Fingers alone, wet or gloved, must tighten this nut to clamp a fishing reel on its seat; a second identical one is then jammed against it as a lock. It runs on an aluminium barrel threaded M35 × 1.5 and pushes on a sliding hood whose end face is 41 mm across and whose body is 48 mm. With the longest reel foot fitted, 44 mm of thread is free for the pair. At line break the hood pushes back with about 350 N. Salt spray gets into the thread. Two go on each rod, so 600 a year.

The push of 350 N is slight for a thread this large, so grip decides the size. At 13 mm long the nut gives fingertips a band to hold and takes more than eight turns of thread. A pair fills 26 of the 44 mm, which leaves room to undo them.

The outside is 45 mm across, between the hood's end face and its body, so it stays reachable without standing proud. Twenty-four shallow flutes, 0.6 mm deep, give wet fingers a hold. Both ends have the same 1.2 mm chamfer, so the nut works either way round.

It is turned from 6061-T6 and the flutes are milled. Because it screws on another aluminium piece in salt water, it is hard anodised against galling, with the thread cut slightly large to make room for the coat.

CAD program (FreeCAD, mm):

```python
"""Seat nut."""

import FreeCAD as App
import Part
from FreeCAD import Vector

THREAD_D = 35
NUT_D = 45
NUT_CHAMFER = 1.2
FLUTES, FLUTE_D, FLUTE_DEPTH = 24, 6, 0.6
NUT_EDGE = [(0, NUT_D / 2 - NUT_CHAMFER), (NUT_CHAMFER, NUT_D / 2)]
SEAT_NUT_L = 13
SEAT_NUT = NUT_EDGE + [(SEAT_NUT_L - x, r) for x, r in NUT_EDGE[::-1]]

corners = [(0, THREAD_D / 2), *SEAT_NUT, (SEAT_NUT_L, THREAD_D / 2)]
length = SEAT_NUT_L

origin, axis = Vector(0, 0, 0), Vector(1, 0, 0)

profile = Part.makePolygon([Vector(x, r, 0) for x, r in corners + corners[:1]])
nut = Part.Face(profile).revolve(origin, axis, 360)

flute = Part.makeCylinder(
    FLUTE_D / 2, length, Vector(0, (NUT_D + FLUTE_D) / 2 - FLUTE_DEPTH, 0), axis
)
flutes = [flute.rotated(origin, axis, i * 360 / FLUTES) for i in range(FLUTES)]

result = nut.cut(flutes)
Part.show(result)
```
